Inside a robot's plastic head, a flat camera bracket has to stand on a floor that is round like a boat's. This piece goes between. Take the neck's axis as datum. The bracket's flat underside is 19.3 mm above the lowest line of the floor there, and 21.7 mm at 163 mm ahead, as the floor falls 1.5 mm in 100 toward the face. The floor rises about 8 mm toward 168 mm on each side, and begins to turn up into the side walls there.

Four steel sleeves, 8 mm across, on a 56 mm circle, at 45° to straight ahead, come up through the floor, with cables in a 24 mm hole between them. The bracket rests within 40 mm of the middle, from 127 mm ahead of the axis to 39 mm behind. Keep clear of drain holes 46 mm to each side at 127 mm ahead, and of bosses from 169 mm ahead. A hand may press down with 100 N on the face, 202 mm ahead. 100 a year.

The underside must match the shell's curve and the top must be flat, so the thickness changes everywhere, from 21.5 mm in the middle near the face to 13 mm at the sides and 18.5 mm at the back. I print it in PA12 and bond it to the floor with 0.2 mm of adhesive.

The plan is a tee. The stem, 80 mm wide, lies under the bracket and ends 38 mm behind the axis. The crossbar is 336 mm long and 28 mm deep, from 135 to 163 mm ahead. It stiffens the floor near the face and passes between drains and bosses.

A 42 × 90 mm window lightens the stem and leaves two rails, 19 mm wide and 20 mm high. A 100 N hand, 160 mm ahead of the window's rear end, bends them most there, with 16 N m: 6.3 MPa, where printed PA12 bears about 45.

The sleeve holes are 8.4 mm, so the neck's screws clamp on steel and never squeeze the plastic.

The part in CadQuery (millimetres):

```python
"""Head saddle. A tee that is bonded on the shell's floor: it levels it under the camera carrier, and bears a hand that leans on the face.
Drawn where it stands in the robot: the face looks toward -y, the neck's axis is at x = 0, y = 127, and z counts from the ground."""

import math
import cadquery as cq

THIN = 3            # moulded, printed and small formed covers
BOND = 0.2          # glue line
TAPER = 0.015       # draft of moulded faces, mm a mm
NECK_Y = 127
HEAD_Z0 = 1282
HEAD_Z1 = 1499
HEAD_ROWS = ((-95, 196), (30, 191), (150, 174), (265, 140))         # y, half width at the lower corners
HEAD_FLARE, HEAD_BELLY, HEAD_CROWN = 0.115, 11, 14
HOOP_Y = 12


def ring(d, count=4, start=45, x=0, y=0):
    return [(x + d / 2 * math.cos(a), y + d / 2 * math.sin(a)) for a in (math.radians(start + 360 * k / count) for k in range(count))]


NECK_HOLE_D = 24
HEAD_SCREW_CIRCLE = 56
HEAD_SCREWS = ring(HEAD_SCREW_CIRCLE, y=NECK_Y)
CARRIER_Z = 1306
SLEEVE_HOLE_D = 8.4


def sloped(z, y):
    """The height at y of a face that falls toward the back by the mould's draft."""
    return z - TAPER * (y - HOOP_Y)


def head_section(y, half, inset):
    """Across the head at y, with an arch for its top."""
    foot, top = HEAD_Z0 + HEAD_BELLY + inset + TAPER * (y - HOOP_Y), sloped(HEAD_Z1 - HEAD_CROWN, y) - inset
    narrow, wide = (half - inset + HEAD_FLARE * (z - HEAD_Z0 - HEAD_BELLY) for z in (foot, top))
    return (
        cq.Sketch()
        .arc((-narrow, foot), (0, foot - HEAD_BELLY), (narrow, foot))
        .segment((narrow, foot), (wide, top))
        .arc((wide, top), (0, top + HEAD_CROWN), (-wide, top))
        .segment((-wide, top), (-narrow, foot))
        .assemble()
        .vertices(">Y").fillet(26 - inset).reset()
        .vertices("<Y").fillet(26 - inset).reset()
    )


def head_form(inset):
    sections = [head_section(y, half, inset).moved(cq.Location((0, 0, -y))) for y, half in HEAD_ROWS]
    return cq.Workplane("XZ").placeSketch(*sections).loft()


tee = (
    cq.Workplane("XY", origin=(0, 0, HEAD_Z0))
    .polyline([
        (168, -36), (168, -8), (40, -8), (40, NECK_Y + 38),
        (-40, NECK_Y + 38), (-40, -8), (-168, -8), (-168, -36),
    ])
    .close()
    .extrude(CARRIER_Z - HEAD_Z0)
    .edges(cq.selectors.BoxSelector((-41, -9, HEAD_Z0), (41, -7, CARRIER_Z))).fillet(3)
    .edges("|Z and (<X or >X)").fillet(6)
    .edges("|Z and >Y").fillet(24)
)
window = cq.Sketch().push([(0, 40)]).rect(42, 90).reset().vertices().fillet(12).reset()

saddle = (
    tee.faces(">Z").workplane(origin=(0, 0, CARRIER_Z))
    .placeSketch(window).cutThruAll()
    .pushPoints([(0, NECK_Y)]).hole(NECK_HOLE_D)
    .pushPoints(HEAD_SCREWS).hole(SLEEVE_HOLE_D)
    .intersect(head_form(THIN + BOND))
)

result = saddle
```
